Lens ports on an underwater camera housing are held by four sliding catches, worked by gloved fingers without tools. This is the sliding piece; 1,600 are needed a year, in seawater.

Datum: the axis of its M4 screw, 66 mm from the port's axis, and the floor it slides on.
- Port flange: 53.5 mm radius, its top level with the floor. Hold it by at least 2 mm; clear it fully when open.
- The floor is a channel 14.4 mm wide and 1 mm deep, running radially.
- A wave washer of 9 mm presses on top, round the screw.
- A locking pin drops into the housing 13 mm outward of the screw. Its nose is 6 mm in diameter and reaches 2 mm above the floor. Above that come a shoulder, 4.7 mm in diameter and ending 5.1 mm above the floor, and a 4 mm stem; round them sits a spring, 5.6 mm outside and 5.5 mm long. A knob on the stem, 10 mm wide at its foot, rests 9 mm above the floor.
- The pin lifts 2.4 mm.
- One catch alone must carry a 1 kg port hanging from it.

With 1,600 a year and walls of about 3 mm, moulding pays, and acetal slides well and does not corrode. The lock is a plate 14 mm wide and 3 mm thick, guided by the channel. Its nose laps the flange by 3 mm on the centreline and about 2.7 mm where its corner radii begin. A 4.3 mm slot lets it slide 4 mm, which leaves 1 mm clear of the flange when open.

The slot is the weakest section. 10 N at 14 mm from the screw gives 140 Nmm over 9.7 x 3 mm, or 10 MPa, which acetal takes easily.

A round post, 11 mm at its foot and 9 mm high, houses pin and spring. Its bore narrows from about 6.2 to 4.2 mm at 7.5 mm up; that ceiling holds the spring and stops the lifted pin. The post tapers by 1 degree and the bore widens to 6.35 mm at its mouth, so both leave the mould.

The part in FreeCAD (millimetres):

```python
"""Port lock. Its screw stands at the origin when it is shut."""

import math
import FreeCAD as App
import Part
from FreeCAD import Vector

FLANGE_D = 107
LOCK_SCREW_R = 66
LOCK_LAP = 3
LOCK_TRAVEL = 4
LOCK_W = 14
LOCK_T = 3
POST_X = 13
POST_D = 11
POST_H = 9
CATCH_D = 6
CATCH_STEM_D = 4
CATCH_SPRING_Z = 2
CATCH_SPRING_L = 5.5


def tan(degrees):
    return math.tan(math.radians(degrees))


def upright_edges(shape, x):
    """The edges along z that stand at x."""
    return [
        e for e in shape.Edges
        if all(abs(v.X - x) < 1e-6 for v in e.Vertexes)
        and abs(e.Vertexes[0].Z - e.Vertexes[-1].Z) > 1e-6
    ]


def slot_prism(length, d, height, x):
    """An upright slot along x, of overall length and width d, centred at x."""
    r = d / 2
    left, right = x - length / 2 + r, x + length / 2 - r
    outline = Part.Wire([
        Part.LineSegment(Vector(left, -r, 0), Vector(right, -r, 0)).toShape(),
        Part.Arc(Vector(right, -r, 0), Vector(right + r, 0, 0), Vector(right, r, 0)).toShape(),
        Part.LineSegment(Vector(right, r, 0), Vector(left, r, 0)).toShape(),
        Part.Arc(Vector(left, r, 0), Vector(left - r, 0, 0), Vector(left, -r, 0)).toShape(),
    ])
    return Part.Face(outline).extrude(Vector(0, 0, height))


def catch_bore():
    """The room for the pin and its spring in a lock's post."""
    ceiling = CATCH_SPRING_Z + CATCH_SPRING_L
    room = Part.makeCone((CATCH_D + 0.35) / 2, (CATCH_D + 0.2) / 2, ceiling, Vector(POST_X, 0, 0))
    stem = Part.makeCylinder((CATCH_STEM_D + 0.2) / 2, POST_H - ceiling, Vector(POST_X, 0, ceiling))
    return room.fuse(stem)


nose, tail = FLANGE_D / 2 - LOCK_LAP - LOCK_SCREW_R, POST_X + LOCK_W / 2
slot = slot_prism(LOCK_TRAVEL - 2 * 0.15 + 4.3, 4.3, LOCK_T, -LOCK_TRAVEL / 2)
post = Part.makeCone(POST_D / 2, POST_D / 2 - POST_H * tan(1), POST_H, Vector(POST_X, 0, 0))
lock = Part.makeBox(tail - nose, LOCK_W, LOCK_T, Vector(nose, -LOCK_W / 2, 0))
lock = lock.makeFillet(1, upright_edges(lock, nose))
lock = lock.makeFillet(6.9, upright_edges(lock, tail))
lock = lock.cut(slot).fuse(post).cut(catch_bore()).removeSplitter()

result = lock
Part.show(result)
```
